Eight a year of a bracket that holds a fixed pivot of a scissor lift on a cross tube. Datum is the pivot's axis. The tube's near face is 50 mm behind it and the tube's top face 20.5 mm below it. Two of each set go on a tube 25 mm wide and 40 mm deep. The other two go upside down on a 32 mm square tube, and I want one part for both. The pivot pin runs in a steel sleeve, 25 mm outside and 31 mm long, which your part holds at mid-length. The scissor's arm turns on the same pin beside that sleeve, in bushes, with its middle 33.5 mm from your part's. It is a 50 × 25 × 2.6 mm tube, tied to its twin within 110 mm of the pivot. A guard leaves 35 mm free in front of the axis. Worst load on one pivot is 3 kN, up or down, when the worker leans out at full height. All steel around it is welded and painted.

The load sits 50 mm off the tube, so the joint must resist 3 kN × 50 mm = 150 N m. A butt weld on one face would be short for that. I cut a square notch in the plate, so it sits on the tube's edge and is welded on two faces: 25 mm down the near face and 20 mm over the top. Both laps fit either tube.

Round the sleeve the outline is a 22 mm radius, which leaves 9.5 mm of metal and stays inside the 35 mm. From there it runs straight to the notch. At the tube's face the plate is about 46 mm deep and 6.35 mm thick, so the bending stress is near 70 MPa. The arm loads the pin 33.5 mm to one side, which adds a twist of 3 kN × 33.5 mm = 100 N m. Alone, the plate would see 100 N m / (46 × 6.35² / 3 mm³) = 160 MPa in shear, and mild steel yields at about 135. But the tied arm is some five times as stiff against twist, about 40 kN m per radian to the plate's 8. While its bushes are tight it holds the pin straight and leaves the plate about 17 N m, or 28 MPa. With the bending that makes 85 MPa, so mild steel is enough. Play lets the pin tilt: 0.2 mm over the sleeve's length puts about 60 N m on the plate, near 180 MPa in all, so the bushes must be changed by then.

Everything lies in one flat outline, so it is laser cut with no bends. The sleeve's hole comes from the same cut, because the sleeve is reamed after welding anyway.

The part in CadQuery (millimetres):

```python
"""Pivot lug. The notch sits on the edge of a cross tube."""

import math

import cadquery as cq

T_CHANNEL = 3.04
T_PLATE = 6.35
ROLLER_D = 35
LUG_REACH, LUG_R, LUG_FACE, LUG_LAP = 50, 22, 28, 20
LUG_DROP = T_CHANNEL + ROLLER_D / 2  # from a frame's face to its pivots
SLEEVE_D = 25

# corner circles of the outline, counterclockwise: x, y, radius
corners = [
    (0, 0, LUG_R),
    (LUG_REACH - 5, 5 - LUG_DROP - LUG_FACE, 5),
    (LUG_REACH + LUG_LAP - 5, -LUG_DROP - 5, 5),
    (LUG_REACH + LUG_LAP - 5, 8 - LUG_DROP, 5),
]


def tangent_angle(c1, c2):
    """Direction from the centres to the outer tangent between two circles."""
    dx, dy = c2[0] - c1[0], c2[1] - c1[1]
    return math.atan2(dy, dx) - math.acos((c1[2] - c2[2]) / math.hypot(dx, dy))


def on_circle(c, angle):
    return (c[0] + c[2] * math.cos(angle), c[1] + c[2] * math.sin(angle))


angles = [tangent_angle(c, corners[(i + 1) % 4]) for i, c in enumerate(corners)]

outline = cq.Workplane("XY").moveTo(*on_circle(corners[0], angles[0]))
for i in (1, 2, 3, 0):
    start = angles[i - 1]
    sweep = (angles[i] - start) % (2 * math.pi)
    outline = outline.lineTo(*on_circle(corners[i], start)).threePointArc(
        on_circle(corners[i], start + sweep / 2), on_circle(corners[i], start + sweep)
    )

notch = (
    cq.Workplane("XY")
    .center(LUG_REACH + LUG_LAP, -LUG_DROP - LUG_FACE)
    .rect(2 * LUG_LAP, 2 * LUG_FACE)
    .extrude(T_PLATE, both=True)
)
bore = cq.Workplane("XY").circle(SLEEVE_D / 2).extrude(T_PLATE, both=True)

lug = outline.close().extrude(T_PLATE / 2, both=True).cut(notch).cut(bore)

result = lug
```
